This is the belly cover of the bay where an underwater vehicle's connectors sit. It comes off often, so keep it light and quick to remove.

Datum: the hull's axis and the bay's aft seam. Rings 275.6 mm across are centred on the seams at 0 and 185 mm. Their M4 threads lie 6 mm inside each seam, 75° to each side of the keel line. Adjoining skins begin 0.3 mm past the seams. Parts outside clear a radius of 140.4 mm, and the flanks stay open from 79° up.

A Doppler log looks down at 92.5 mm. Its nose ends 132 mm below the axis. Four sounding discs, 36 mm across, face fore, aft and to both sides. Their centres are 36 mm from the log's axis and 127 mm below the hull's, and they lean outward by 20°. Nothing may stand in their beams. Fresh water; two covers a year.

The cover carries no load but its own, and must leave four sound beams free. I take 2 mm 5052 sheet, laser cut flat, rolled to 138 mm inside radius and painted. It weighs about 0.3 kg, and four M4 screws release it.

The opening follows from the beams. The outer edge of the fore and aft beams is 60 mm from the log's axis where it leaves the skin at the keel. A circle of 124 mm, cut in the flat, gives 62 mm there. Rolling narrows the opening to about 120 mm across the hull, but the side beams leave the curved skin higher up, about 56 mm out, so they pass too.

The sheet is 184.4 mm long, for 0.6 mm of gap to the next skin at each seam, and ends 79° from the keel line on both sides.

The part in FreeCAD (millimetres):

```python
"""Mid lower skin, drawn upside down: its crown is the keel line. X runs forward along the hull's axis from the bay's aft seam."""

import FreeCAD as App
import Part
from FreeCAD import Vector
from math import cos, pi, radians, sin, tan

HULL_R = 140
SKIN = 2
INNER_R = HULL_R - SKIN
SEAMS, SEAM_GAP = (145, 655, 840, 1222), 0.6
SLOT_ANGLE = 11  # half of the open slot along each flank
SKIN_SCREW_ANGLES, SKIN_SCREW_OFF = (15, 165, 195, 345), 6
DOPPLER_X = (SEAMS[1] + SEAMS[2]) / 2
DOPPLER_PORT_D = 124
CLEAR = {3: 3.4, 4: 4.5, 5: 5.5, 6: 6.6, 8: 9}


def round_x(x, r, angle):
    return Vector(x, r * cos(radians(angle)), r * sin(radians(angle)))


def sector(x, inner, outer, start, end):
    middle = (start + end) / 2
    inner_arc, outer_arc = [Part.Arc(*[round_x(x, r, angle) for angle in (start, middle, end)]).toShape() for r in (inner, outer)]
    start_line, end_line = [Part.makeLine(round_x(x, inner, angle), round_x(x, outer, angle)) for angle in (start, end)]
    return Part.Face(Part.Wire([inner_arc, end_line, outer_arc, start_line]))


def port_rim(d, height):
    """A circle of the flat sheet, as it is seen from the axis on a plane at this height once the sheet is rolled."""
    count = 24
    points = []
    for k in range(count):
        t = 2 * pi * k / count
        points.append(Vector(d / 2 * cos(t), height * tan(d / 2 * sin(t) / (HULL_R - SKIN / 2)), height))
    curve = Part.BSplineCurve()
    curve.interpolate(Points=points, PeriodicFlag=True)
    return Part.Wire([curve.toShape()])


def rolled(length, half_angle, openings):
    """A rolled sheet that arches over the X axis. An opening is (x, angle from the crown, diameter), with its edges square to the sheet."""
    face = sector(SEAM_GAP / 2, INNER_R, HULL_R, 90 - half_angle, 90 + half_angle)
    sheet = face.extrude(Vector(length - SEAM_GAP, 0, 0))
    for x, angle, d in openings:
        if d < 20:
            cutter = Part.makeCylinder(d / 2, 8, round_x(x, INNER_R - 3, 90 - angle), round_x(0, 1, 90 - angle))
        else:
            rims = [port_rim(d, r) for r in (0.8 * HULL_R, 1.1 * HULL_R)]
            cutter = Part.makeLoft(rims, True, True)
            cutter = cutter.rotated(Vector(0, 0, 0), Vector(1, 0, 0), -angle).translated(Vector(x, 0, 0))
        sheet = sheet.cut(cutter)
    return sheet


def skin(bay, openings):
    """The sizes of half of the fairing between two seams, with a screw at each corner."""
    start, end = SEAMS[bay : bay + 2]
    screws = [(x, s * (90 - SKIN_SCREW_ANGLES[0]), CLEAR[4]) for x in (start + SKIN_SCREW_OFF, end - SKIN_SCREW_OFF) for s in (1, -1)]
    return end - start, 90 - SLOT_ANGLE, [(x - start, angle, d) for x, angle, d in screws + openings]


MID_LOWER_SKIN = skin(1, [(DOPPLER_X, 0, DOPPLER_PORT_D)])  # the Doppler log looks through it

result = rolled(*MID_LOWER_SKIN)
Part.show(result)
```
